Twenty inlet guide vanes swing through 40 degrees to throttle the compressor during starts and at part load. Please design the vane; 240 are needed a year.

All radii are from the shaft, on the vane's own turning axis. The air passes between walls at 630 and 1,340 mm, at about 160 m/s, and pushes a vane sideways with up to some 2.5 kN. The outer wall has a recess 81 mm in diameter, up to radius 1,360 mm. Above it a bronze lever, one with its bush, turns with the vane: bore 48 mm from 1,362 to 1,417 mm, then a 32 mm square hole to 1,506 mm. On top it has two bronze tabs, 22 mm wide and 14 mm high, to be staked into the vane. With the drive's force shared by all 20 vanes, the lever brings 1.0 kN m. At the hub there is a groove 24.4 mm wide, with its floor at 609 mm.

Worn levers are changed from outside, with the vane left in place. The air is damp and sometimes salty.

The vane is milled in one piece from 17-4PH, strong enough for a slim stem and proof against damp air.

The airfoil has a 232 mm chord and is 21 mm thick, with no twist. Its ends are curved like the walls and stand 6 mm off them. As the vane swings, its corners leave that curve, and the gap shrinks to about 4.1 mm at the hub; a 1 mm gap would jam.

An 80 mm button in the wall's recess joins airfoil and stem and stops the vane moving outward. At the hub a 24 mm spindle turns in the groove. Without it the vane would hang 0.7 m into the air stream from its stem alone.

The stem is 47.94 mm thick in the bush. Above it, a square of 32.03 mm is a light press fit in the lever, so the drive has no slack. At 1.0 kN m it sees 1.0 million N mm / (0.208 x 32³ mm³) = 150 MPa. Two notches, 4 mm deep, take the tabs; prised back, these free the lever.

CAD program (CadQuery, mm):

```python
"""Variable vane 0."""

from math import cos, radians
import cadquery as cq

SIDES = (-1, 1)

PLAY = 0.2
TIP_R = 1340
FAIRING_R = 630
WIDTH, STAGGER = 250, -22  # stagger at half travel
THICK, CAMBER = 0.09, -0.03  # parts of the chord
FILL = 0.86  # the airfoil's share of the width
VANE_GAP, STEM_D, STEM_SQUARE, BUTTON_D, BUTTON_DEPTH = 6, 48, 32, 80, 20
TAB_H = 14
TAB_SET = 4
STEM_END = 24
SPINDLE_D, SPINDLE_R = 24, 610  # a guide vane's inner end turns in a groove of the hub fairing
STEM_SEAT_R = 1417
STEM_TOP_R = 1506
BUTTON_R = TIP_R + BUTTON_DEPTH


def airfoil(chord, thick, camber, z):
    """Two arcs, a round nose toward +x and a blunt tail, about the middle of the camber line."""
    nose, tail, half = thick / 5, max(thick / 14, 0.6), thick / 2
    front, rear = chord / 2 - thick / 5, -chord / 2
    centre = cq.Vector(front, -camber)
    ahead = cq.Vector(chord, -4 * camber).normalized() * nose
    across = cq.Vector(-ahead.y, ahead.x)
    back, belly, tip = centre + across, centre - across, centre + ahead * 0.7
    return (
        cq.Workplane("XY", origin=(0, 0, z))
        .moveTo(back.x, back.y)
        .threePointArc((0, half), (rear, tail - camber))
        .lineTo(rear, -tail - camber)
        .threePointArc((0, -half), (belly.x, belly.y))
        .threePointArc((tip.x, tip.y), (back.x, back.y))
        .close()
    )


def boss(top, d, depth):
    return cq.Workplane("XY", origin=(0, 0, top)).circle(d / 2).extrude(-depth)


# One upright airfoil between two walls
chord = WIDTH * FILL / cos(radians(STAGGER))
inner, outer = FAIRING_R + VANE_GAP, TIP_R - VANE_GAP
low, high = inner - 30, outer + 5
walls = (
    cq.Workplane("XY")
    .polyline([(WIDTH / 2, inner), (-WIDTH / 2, inner), (-WIDTH / 2, outer), (WIDTH / 2, outer)])
    .close()
    .revolve(360, (0, 0, 0), (1, 0, 0))
)
blade = (
    airfoil(chord, chord * THICK, chord * CAMBER, low)
    .extrude(high - low)
    .rotate((0, 0, 0), (0, 0, 1), STAGGER)
    .intersect(walls)
)

# Button, stem and the square for the lever
side = STEM_SQUARE + 0.03
square = (
    cq.Workplane("XY", origin=(0, 0, STEM_SEAT_R))
    .rect(side, side)
    .extrude(STEM_TOP_R - STEM_SEAT_R + STEM_END)
)
vane = (
    blade
    .union(boss(BUTTON_R - PLAY, BUTTON_D, BUTTON_DEPTH + VANE_GAP + 10))
    .union(boss(STEM_SEAT_R + PLAY, STEM_D - 0.06, STEM_SEAT_R - BUTTON_R + 5))
    .union(square)
)

# In two flats of the square, above the lever
top, flat = STEM_TOP_R, STEM_SQUARE / 2
notch = [(flat + 1, top), (flat, top), (flat - TAB_SET, top + TAB_H), (flat + 1, top + TAB_H)]
for s in SIDES:
    vane = vane.cut(
        cq.Workplane("YZ").polyline([(s * y, z) for y, z in notch]).close().extrude(flat + 1, both=True)
    )

vane = vane.union(boss(FAIRING_R + 30, SPINDLE_D, FAIRING_R + 30 - SPINDLE_R))

result = vane
```
